Motor, idler and rear axle of a toy car must stay in mesh through crashes, and this housing holds them, closed by a cover at x −20. From the floor under the axle's middle (x right, y forward, z up), the motor is 23.8 × 26.9 mm with its face and 6.2 mm boss at x −9, on y 13.5, z 49.5, and a 9 mm wide terminal block on top at x 14.5 to 17.9; a 2 mm idler pin lies at y 0, z 49.5, from x −22 to −8; the 3.5 mm axle lies at y 0, z 36, in a 5.5 mm bush whose 2.5 mm spigot enters from x 25.7; gears up to 22.8 mm across fill x −19.7 to −10.9, the axle's own starting at −14.5; and the chassis offers a floor at z 24.3, a screw boss at (−4.5, −8), z 32, and a rib at x 20 behind the motor's end boss, which reaches x 19.9; its pocket for the battery plug stands in the way from y 16.2 forward, up to z 35.3. Teeth push with 21 N at motor stall, a side landing drives the axle gear to the right with 50 N, and 200,000 are needed a year.

Mesh depends on the 13.5 mm centre distances, so motor pocket and idler pin belong in one piece. I split the housing across the axes at x = −20. Every bore then runs along the mould's opening direction, in ABS with 1.5 mm walls round the gears. Draft thins the motor's sleeve from 1.8 to 1.05 mm at its mouth, and the axle's tube to 1.1 mm round the bush.

The motor slides into a 23.95 mm pocket from the right, and a notch at its end keys the terminal block so it cannot turn. Nothing in this part keeps the motor from sliding back out; the chassis's rib does, 0.1 mm behind its end boss. The pin is lightly pressed, 0.01 mm under size. A tube carries the axle's bush out to x = 25.7.

For a side landing, a raised face stands 0.2 mm from the axle gear and takes the 50 N before the teeth or pin feel it.

Three lobes follow the gears and motor. The lowest would reach below the chassis floor, so it is cut open there and the floor closes it. One slotted foot takes the chassis screw; three pilots and two peg holes take the cover.

The plug pocket and the motor's lobe set the places of the peg holes. A fully round boss on the lower hole would reach y 16.3 and cut 0.1 mm into the chassis's plug pocket, so it is flat at y 16: that clears the pocket by 0.2 mm and leaves 1.2 mm beside the hole. The same hole is at z 35.2, 0.83 mm from the motor's lobe; at z 35.4 only 0.63 mm would be left. The upper hole is at y 6.6, z 62, for 0.8 mm; at y 6.8, z 61.6 only 0.36 mm would part it from the motor's lobe, too thin to mould reliably. I ask the cover's designer to put both pegs and their bosses at the same places, with the same flat at y 16.

The model, in build123d:

```python
"""Rear gearbox."""

import math
from functools import cache
from build123d import *

WALL = 1.5
DRAFT = 1
RIB_DRAFT = 0.6
RUN = 0.2
PIN_GRIP, BUSH_GRIP = 0.01, 0.04  # light presses, which strain ABS by under 1%
PILOT = 1.9
SCREW_HOLE = 2.5
BOSS = 5
AXLE_Z = 36
AXLE_BODY = 3.5
BUSH_D = 5.5
BUSH_SPIGOT = 2.5
CHEEK = 76
BAY_TOP = 23
COVER_T = 1.3
FLOOR = BAY_TOP + COVER_T
MODULE = 0.5
PINION, REAR_TEETH = 10, 44
PIN_D = 2
MOTOR_R = 11.9
MOTOR_L = 26.9


def centres(a, b, module=MODULE):
    return module * (a + b) / 2


REAR_IDLER = (0, AXLE_Z + centres(PINION, REAR_TEETH))
REAR_MOTOR = (centres(PINION, REAR_TEETH), REAR_IDLER[1])
CASE_RIM, CASE_BACK, TUBE_END = -20, -9, 25.7
CASE_SCREWS, CASE_PEGS = [(-12.9, 42.8), (21.1, 57.1), (18.9, 40.4)], [(6.6, 62), (13.8, 35.2)]
PEG_FLAT = 16  # the lower peg hole's boss stops here, short of the chassis's plug pocket
REAR_LUGS, REAR_LUG_Z, LUG_T = [(-4.5, -8), (-25.3, 8)], 32, 2
DOWN = (0, 0, -1)
RIGHT = (1, 0, 0)
LEFT = (-1, 0, 0)
FORE = (0, 1, 0)
CUT = Mode.SUBTRACT
ON_BASE = (Align.CENTER, Align.CENTER, Align.MIN)


def along(x):
    """Plane for (y, z), facing right."""
    return Plane.YZ.offset(x)


def outline(points, plane=Plane.XY, radius=0, inset=0):
    with BuildSketch(plane) as s:
        Polygon(*points, align=None)
        if radius:
            fillet(s.vertices(), radius)
        if inset:
            offset(amount=-inset, kind=Kind.INTERSECTION)
    return s.sketch


def panel(u0, u1, v0, v1, plane=Plane.XY, radius=0):
    (u0, u1), (v0, v1) = sorted((u0, u1)), sorted((v0, v1))
    return outline([(u0, v0), (u1, v0), (u1, v1), (u0, v1)], plane, radius)


def notch(u, v, radius, top, plane):
    """A U round (u, v) that opens toward top, with draft on its cheeks."""
    mouth = radius + abs(top - v) * math.tan(math.radians(RIB_DRAFT))
    with BuildSketch(plane) as s:
        with BuildLine():
            ThreePointArc((u - radius, v), (u, v - math.copysign(radius, top - v)), (u + radius, v))
            Polyline((u + radius, v), (u + mouth, top), (u - mouth, top), (u - radius, v))
        make_face()
    return s.sketch


def pegs(places, way, d, length, draft=RIB_DRAFT, mode=Mode.ADD):
    """Round bosses or holes that run along way from each place, narrowing by the draft."""
    with Locations(*[Plane(at, z_dir=way) for at in places]):
        if draft:
            Cone(d / 2, d / 2 - length * math.tan(math.radians(draft)), length, align=ON_BASE, mode=mode)
        else:
            Cylinder(d / 2, length, align=ON_BASE, mode=mode)


def pilots(places, way, depth):
    """Cored holes for tapping screws."""
    pegs(places, way, PILOT, depth, RIB_DRAFT + 0.1, CUT)


def case_plan(x, room=False):
    """Three lobes round axle, idler and motor, with draft from the rim; the chassis floor closes the lowest."""
    inset = (x - CASE_RIM) * math.tan(math.radians(DRAFT))
    with BuildSketch(along(x)) as s:
        with Locations((0, AXLE_Z), REAR_IDLER):
            Circle(13.5 - inset - WALL * room)
        if room:
            add(panel(inset - 7, 7 - inset, FLOOR - 3, AXLE_Z))
        else:
            with Locations(CASE_SCREWS[0], *CASE_PEGS):
                Circle(BOSS / 2 - inset)
            add(panel(-10, 10, FLOOR - 3, FLOOR + 0.2 + inset), mode=CUT)
            add(panel(PEG_FLAT - inset, PEG_FLAT + 1, FLOOR, AXLE_Z + 5), mode=CUT)
        with Locations(REAR_MOTOR):  # after the flat, which would cut this lobe
            Circle(14 - inset - WALL * room)
    return s.sketch


def lug(root, screw, z, reach, half=3.4):
    """A foot from the wall at x = root, with an open slot for its screw at (x, y)."""
    x, y = screw
    way = math.copysign(1, x - root)
    extrude(panel(y - half, y + half, z, z + LUG_T, along(root)), x + way * reach - root, taper=RIB_DRAFT)
    extrude(notch(y, x, SCREW_HOLE / 2, x + way * (reach + 0.1), Plane((0, 0, z - 0.1), x_dir=FORE, z_dir=DOWN)), -LUG_T - 0.2, mode=CUT)


@cache
def make_rear_gearbox():
    wall = CASE_BACK - WALL
    motor = lambda x: [(x, *REAR_MOTOR)]
    with BuildPart() as p:
        loft([case_plan(CASE_RIM), case_plan(CASE_BACK)])
        loft([case_plan(CASE_RIM, True), case_plan(wall, True)], mode=CUT)
        pegs([(CASE_RIM, y, z) for y, z in CASE_SCREWS[1:]], RIGHT, BOSS - 0.4, wall - CASE_RIM, -RIB_DRAFT)
        pegs(motor(CASE_BACK), RIGHT, 27.55, MOTOR_L, 0.8)
        pegs([(CASE_BACK, 0, AXLE_Z)], RIGHT, BUSH_D + 2.9, TUBE_END - CASE_BACK)
        pegs([(CASE_BACK, *REAR_IDLER)], RIGHT, 4.6, 2.2, 0)
        pegs([(wall, *REAR_IDLER)], LEFT, 4.4, 0.3, 0)
        extrude(panel(-3.6, 3.6, AXLE_Z - 3.6, AXLE_Z - 0.5, along(wall), 1), -3.8, taper=RIB_DRAFT)  # thrust face for the axle gear
        lug(CASE_BACK, REAR_LUGS[0], REAR_LUG_Z, 3)
        pegs(motor(CASE_BACK), RIGHT, 2 * MOTOR_R + 0.15, MOTOR_L, -0.8, CUT)
        pegs(motor(wall), RIGHT, 6.32, WALL, 0, CUT)
        extrude(panel(REAR_MOTOR[0] - 4.6, REAR_MOTOR[0] + 4.6, REAR_MOTOR[1] + 9, CHEEK, along(CASE_BACK + MOTOR_L - 3.6)), 4, taper=-DRAFT, mode=CUT)  # keys the motor's terminal block
        pegs([(wall - 4, 0, AXLE_Z)], RIGHT, AXLE_BODY + 1.3, TUBE_END - wall + 4, mode=CUT)
        pegs([(TUBE_END, 0, AXLE_Z)], LEFT, BUSH_D - BUSH_GRIP, BUSH_SPIGOT + RUN, 0, CUT)
        pegs([(wall - 0.3, *REAR_IDLER)], RIGHT, PIN_D - PIN_GRIP, 2.8, 0, CUT)
        pilots([(CASE_RIM, y, z) for y, z in CASE_SCREWS], RIGHT, 8)
        pegs([(CASE_RIM, y, z) for y, z in CASE_PEGS], RIGHT, 1.95, 8, DRAFT, CUT)
    return p.part


result = make_rear_gearbox()
```
